The user sets a transformer's input voltage with this knob, click by click over 270 degrees, with up to 0.6 N m in use and 1.2 N m if an end stop is forced, and must see which of seven marks it points to. A brass insert, 12.5 mm in diameter and 10 mm long, joins it to the shaft; the insert starts 2 mm in from the knob's back and has a radial M3 set screw at mid-length, opposite the pointer. The marks on the wall begin 18 mm from the axis, a retaining clip of 11 mm diameter stands 0.5 mm into the knob's back, and 3,000 are needed a year.

A hand turns this against a firm detent, so the shape is about grip and pointing. It is moulded in bakelite over the brass insert, which takes the set screw's thread and the torque.

The body is 23 mm in diameter and 15 mm high. A nose reaches out to 17.5 mm, ending 0.5 mm short of the marks, and carries an index line 1 mm wide and 0.4 mm deep. The nose also gives the thumb a longer lever than the round body. Nine flutes fill the other 240 degrees and stop at a 24.5 mm skirt, 2.5 mm high.

At the back, a recess 14.5 mm in diameter and 2 mm deep clears the retaining clip. A 3.4 mm radial hole opposite the nose lets the set screw and its key through; a side pin forms it in the mould. The top edges are rounded by 1.2 mm, and body, nose and flutes are tapered to leave the mould.

The model, in build123d:

```python
"""Knob."""

from build123d import *

UP = (Align.CENTER, Align.CENTER, Align.MIN)
M3_CLEAR = 3.4
KNOB_D = 23
KNOB_H = 15
KNOB_NOSE = 17.5
FLUTES = 9
SKIRT_D, SKIRT_H = 24.5, 2.5
INSERT_D = 12.5
INSERT_L = 10
INSERT_Z = 2
SET_SCREW = Pos(0, 0, INSERT_Z + INSERT_L / 2) * Rot(0, -90, 0)

with BuildPart() as knob:
    Cone(KNOB_D / 2, KNOB_D / 2 - 0.4, KNOB_H, align=UP)
    with BuildSketch() as nose:
        Polygon((0, -9), (KNOB_NOSE, -2), (KNOB_NOSE, 2), (0, 9), align=None)
        fillet(nose.vertices(), 2)
    extrude(amount=KNOB_H, taper=1.5)
    fillet(knob.edges().group_by(Axis.Z)[-1], 1.2)
    with PolarLocations(KNOB_D / 2 + 1.1, FLUTES, 60, 240, endpoint=True):
        Cone(2, 2.4, KNOB_H, align=UP, mode=Mode.SUBTRACT)
    Cylinder(SKIRT_D / 2, SKIRT_H, align=UP)
    Hole(INSERT_D / 2 + 1, INSERT_Z)
    Hole(INSERT_D / 2, INSERT_Z + INSERT_L)
    with Locations((KNOB_NOSE - 6, 0, KNOB_H)):  # index line
        Box(12, 1, 0.8, mode=Mode.SUBTRACT)
    with Locations(SET_SCREW):
        Cylinder(M3_CLEAR / 2, KNOB_D, align=UP, mode=Mode.SUBTRACT)

result = knob.part
```
